The wrist of a robot arm bends through a short train of spur gears. This is the first, on the output shaft of a bought gearbox. Distances run outward from that shaft's 18 mm shoulder.

- Shaft: 14 mm, 17.5 mm long, with an M5 thread in its end. Its key is 5 mm wide, stands 2 mm proud and runs from 1 to 17 mm.
- Next gear: 66 teeth, module 1.5, 20°, no profile shift, teeth 0.01 mm thin; face from 0 to 16 mm; centres 64.5 mm apart, fine-set at assembly.
- The gearbox is fitted with the pinion on it, through a 36 mm bore.
- A cover's inside lies at 26 mm.
- Peak torque 34.3 N m, reversing. Play here shows at the tool, so keep the mesh to about 0.02 mm.
- 1,500 a year, running in grease.

With 66 teeth opposite and 64.5 mm between centres, 20 teeth remain. The tips measure 33 mm and pass the 36 mm bore.

At peak the tooth force is 34.3 / 0.015 = 2,290 N, and root bending is 2,290 / (16 × 1.5 × 0.32) = 298 MPa, reversing. So it's 16MnCr5, hobbed and case-hardened. The teeth are only 0.01 mm thin, so the flanks are ground after hardening.

The form is a plain toothed cylinder, 18 mm long, without a hub. The teeth overlap the next gear by 2 mm, and the shaft ends 0.5 mm inside, so an end screw and washer clamp the pinion to the shoulder.

The bore is ground to 13.97 mm, a 0.03 mm press that leaves no rocking on the key. From the keyway's corner to the root circle there's 3.5 mm of steel, more than two modules.

The part in CadQuery (millimetres):

```python
"""Bend pinion."""

import math
import cadquery as cq

LEAD_IN = 0.5
PRESS = 0.03
FINE_BACKLASH = 0.01  # off each gear's teeth; fine in the last stages of roll and bend
KEY = {14: (5, 2.3)}  # DIN 6885 by shaft: width, depth in the hub

module, teeth, width = 1.5, 20, 18
shaft = 14
tip = module * (teeth + 2)

pressure = math.radians(20)
pitch = module * teeth / 2
base, root, top = pitch * math.cos(pressure), pitch - module * 1.25, tip / 2 + 0.1
thick = module * math.pi / 2 - FINE_BACKLASH
step = 360 / teeth


def flank(r, side, turn):
    """The point at radius r on one side of the gap that lies at the angle turn."""
    roll = math.acos(min(base / r, 1))
    half = math.pi / teeth - thick / (2 * pitch) - math.tan(pressure) + pressure + math.tan(roll) - roll
    angle = math.radians(turn) + side * half
    return r * math.cos(angle), r * math.sin(angle)


def hob():
    """The toothed prism, with involute gaps of 20 degrees and a tooth on x."""
    arcs = 3  # a pinion's flank curves too unevenly for one
    radii = [base + (top - base) * (k / arcs) ** 2 for k in range(arcs + 1)]
    spans = list(zip(radii, radii[1:]))
    outline = cq.Workplane("XY").moveTo(*flank(top, 1, -step / 2))
    for k in range(teeth):
        turn = step * (k + 0.5)
        outline = outline.lineTo(*flank(top, -1, turn))
        for a, b in reversed(spans):
            outline = outline.threePointArc(flank((a + b) / 2, -1, turn), flank(a, -1, turn))
        outline = (
            outline.lineTo(*flank(root, -1, turn))
            .lineTo(*flank(root, 1, turn))
            .lineTo(*flank(base, 1, turn))
        )
        for a, b in spans:
            outline = outline.threePointArc(flank((a + b) / 2, 1, turn), flank(b, 1, turn))
    return outline.close().extrude(width)


blank = (
    cq.Workplane("XY")
    .circle(tip / 2)
    .circle((shaft - PRESS) / 2)
    .extrude(width)
    .edges("%CIRCLE")
    .chamfer(LEAD_IN)
)

key_width, key_depth = KEY[shaft]
keyway = cq.Workplane("XY").box(shaft / 2 + key_depth, key_width, width, centered=(False, True, False))

result = blank.cut(keyway).intersect(hob())
```
